This shaft carries everything that turns in a 1.3 kW servo motor. Positions are in mm behind the mounting face.

- Pinion: shaft end 22 h6, from 44 to 4 ahead of the face; key 6 × 6 × 25 centred 24 ahead, M6 centre thread.
- Oil seal: 28 track, 3 ahead to 4 behind.
- Bearings: 30 bore at 8 to 24, 25 bore at 138 to 153, each held by a circlip.
- Rotor core and two end rings: 36 bore, 34 to 120, with a 6 mm tongue that clocks the core; pressed on.
- Brake hub: 17 bore at 172 to 196, pressed; key 5 × 5 × 22, circlip behind.
- Dust seal: 15 track, 202 to 209.
- Encoder hub: 10 bore, 210 to 217, clamped by a set screw.

Peak torque is 23.3 N m, with 1,984 N across the pinion 65.5 ahead of the face. Speed reaches 3,000 rpm. Build rate: 4,000 a year.

Every seat is round and most need a ground finish, so the shaft is turned from C45 bar, milled for its keyways and ground between centres. C45 also takes induction hardening, used on the oil seal's track and the fillet beside it.

For the grinding, both ends have 60° centres. In 90° cones the machine's point would touch only an edge in front, and at the rear, without a pilot hole, it would strike the bottom. The rear centre is 4.25 mm wide at the mouth; the point would reach 3.7 mm deep, and the 2 mm pilot goes to 4.5 mm. The front cone narrows from 9.6 to 6.4 mm, and a 6.4 mm bore runs on to a depth of 5 mm, which keeps the point off the M6 thread. The pinion's screw reaches 13 mm into the shaft, so it bites on 8 mm of thread.

A 40 mm collar between front bearing and core is the largest diameter. From there the seats step down towards both ends, so each part slides on from its own side and stops against a shoulder or its neighbour.

The hardest place is the shoulder behind the pinion: 1,984 N × 61.5 mm on a 22 mm section gives 117 MPa in bending. A 1.5 mm fillet eases the notch there.

The core's seat is 36.06 mm, for a press fit that carries the torque. Its groove runs out at the rear, where the shaft drops to 31 mm, so the tongues can enter. The bearing seats are 0.01 mm over nominal. A flat on the rear end takes the encoder's set screw.

CAD program (build123d, mm):

```python
"""Shaft, built along z, which points to the pinion. The mounting face is at z = 0, so places behind it have negative z."""

from build123d import *

PITCH = {3: 0.5, 4: 0.7, 5: 0.8, 6: 1, 12: 1, 20: 1.5}
PRESS = 0.04
LEAD = 0.5  # lead-in chamfer
SEAL_TRACK_D = 28
X_SEAL = -4
FRONT_BEARING, X_FRONT_BEARING = (30, 62, 16), -8  # 6206
X_RETAINER = X_FRONT_BEARING - FRONT_BEARING[2]
REAR_BEARING = (25, 52, 15)
X_REAR_BEARING = -138
DUST_SEAL = (15, 26, 7)
STACK_L = 76
X_STACK = -39
X_STACK_MIDDLE, X_STACK_END = X_STACK - STACK_L / 2, X_STACK - STACK_L
CORE_BORE = 36
CORE_PRESS = 0.06
TONGUE_W = 6
TONGUE_R = 16.2
RING_T = 5
SHAFT_END_D, X_SHAFT_TIP, X_PINION, COLLAR_D = 22, 44, 4, 40  # shaft end 22 h6 with a key to DIN 6885
SHOULDER_FILLET = 1.5  # behind the pinion, hardened and ground; at peak torque it bears 190 MPa
X_HUB, HUB_L, HUB_BORE, X_ENCODER, ENCODER_BORE, X_SHAFT_END = -172, 24, 17, -210, 10, -217
X_FLAT, FLAT_R = -211, 4.2  # under the encoder's set screw
PINION_KEY, X_PINION_KEY, HUB_KEY = (6, 25, 3.5), 24, (5, 22, 3)  # width and height, length, depth in the shaft
CIRCLIPS = {30: (28.6, 1.5, 36), 25: (23.9, 1.2, 30.5), 17: (16.2, 1, 21.5)}  # DIN 471: groove, thickness, outside
HIGH = (Align.CENTER, Align.CENTER, Align.MAX)
CUT = Mode.SUBTRACT


def at(points, z):
    return Locations(*[(x, y, z) for x, y in points])


def from_behind(points, z):
    return Locations(*[Location((x, y, z), (180, 0, 0)) for x, y in points])


def section(profile):
    with BuildSketch(Plane.XZ) as half:
        Polygon(*profile, align=None)
    return half.sketch


def turned(profile, mode=Mode.ADD):
    revolve(section(profile), axis=Axis.Z, mode=mode)


def skimmed(profile, reach=100):
    """Takes away all outside the profile."""
    turned([*profile, (reach, profile[-1][1]), (reach, profile[0][1])], CUT)


def hole(d, depth):
    Cylinder(d / 2, depth, align=HIGH, mode=CUT)


def drill_depth(size, thread, spare=3):
    return thread + spare * PITCH[size]


def tapped(size, thread, spare=3):
    """A blind thread, with the rest of its core hole."""
    hole(size, thread)
    hole(size - PITCH[size], drill_depth(size, thread, spare))


def centre(mouth, d, depth):
    """A 60 degree centre for grinding, with the hole that clears the machine's point."""
    hole(d, depth)
    Cone(d / 2, mouth / 2, (mouth - d) / 2 * 3**0.5, align=HIGH, mode=CUT)


def grooved(r, z0, z1):
    skimmed([(r, z0), (r, z1)], r + 3)


def step(d, z0, z1, lead=LEAD, way=1):
    """A length of shaft from its free end z0 to z1, with a lead-in."""
    return [(d / 2 - lead, z0), (d / 2, z0 - way * lead * 1.5), (d / 2, z1)]


X_CORE = X_STACK + RING_T
X_HUB_END, X_REAR_CLIP = X_HUB - HUB_L, X_REAR_BEARING - REAR_BEARING[2]
CORE_SEAT_D, FRONT_SEAT, REAR_SEAT = CORE_BORE + CORE_PRESS, FRONT_BEARING[0] + 0.01, REAR_BEARING[0] + 0.01
SHAFT_FRONT = [*step(SHAFT_END_D - 0.01, X_SHAFT_TIP, X_PINION), *step(SEAL_TRACK_D, X_PINION, X_SEAL - 0.5), *step(FRONT_SEAT, X_SEAL - 0.5, X_RETAINER), *step(COLLAR_D, X_RETAINER, X_CORE)]
SHAFT_REAR = [*step(ENCODER_BORE - 0.01, X_SHAFT_END, X_ENCODER, way=-1), *step(DUST_SEAL[0], X_ENCODER, X_HUB_END - 3, way=-1), *step(HUB_BORE + PRESS, X_HUB_END - 3, X_HUB, way=-1),
              *step(22, X_HUB, X_REAR_CLIP - 3.5, way=-1), *step(REAR_SEAT, X_REAR_CLIP - 3.5, X_REAR_BEARING, way=-1), *step(31, X_REAR_BEARING, X_STACK_END - RING_T - 1, way=-1),
              *step(CORE_SEAT_D, X_STACK_END - RING_T - 1, X_CORE, way=-1)]
CLIP_GROOVES = [(CIRCLIPS[d][0] / 2, *sorted((x, x + way * (CIRCLIPS[d][1] + 0.1)))) for d, x, way in ((30, X_FRONT_BEARING, 1), (25, X_REAR_CLIP, -1), (17, X_HUB_END, -1))]
KEYWAYS = [(PINION_KEY[0], X_PINION_KEY, PINION_KEY[1], SHAFT_END_D / 2 - PINION_KEY[2]),  # width, middle, length, floor
           (TONGUE_W, X_STACK_MIDDLE - 3, STACK_L + 14, TONGUE_R - 0.2),
           (HUB_KEY[0], X_HUB - HUB_L / 2, HUB_KEY[1], HUB_BORE / 2 - HUB_KEY[2])]
TIP_THREAD = 18
TIP_CENTRE, REAR_CENTRE = (9.6, 6.4, 5), (4.25, 2, 4.5)  # width at the mouth, hole, depth of the hole

with BuildPart() as p:
    turned([(0, X_SHAFT_TIP), *SHAFT_FRONT, *SHAFT_REAR[::-1], (0, X_SHAFT_END)])
    fillet(p.edges().filter_by(GeomType.CIRCLE).filter_by_position(Axis.Z, X_PINION - 0.1, X_PINION + 0.1).sort_by(SortBy.RADIUS)[0], SHOULDER_FILLET)
    for groove in CLIP_GROOVES:
        grooved(*groove)
    for width, middle, length, floor in KEYWAYS:
        with BuildSketch(Plane(origin=(0, floor, middle), x_dir=(0, 0, 1), z_dir=(0, 1, 0))):
            SlotOverall(length, width)
        extrude(amount=10, mode=CUT)
    with at([(0, 0)], X_SHAFT_TIP):
        tapped(6, TIP_THREAD)
        centre(*TIP_CENTRE)
    with from_behind([(0, 0)], X_SHAFT_END):
        centre(*REAR_CENTRE)
    with Locations((0, FLAT_R, X_FLAT)):
        Box(ENCODER_BORE, ENCODER_BORE, X_FLAT - X_SHAFT_END, align=(Align.CENTER, Align.MIN, Align.MAX), mode=CUT)

result = p.part
```
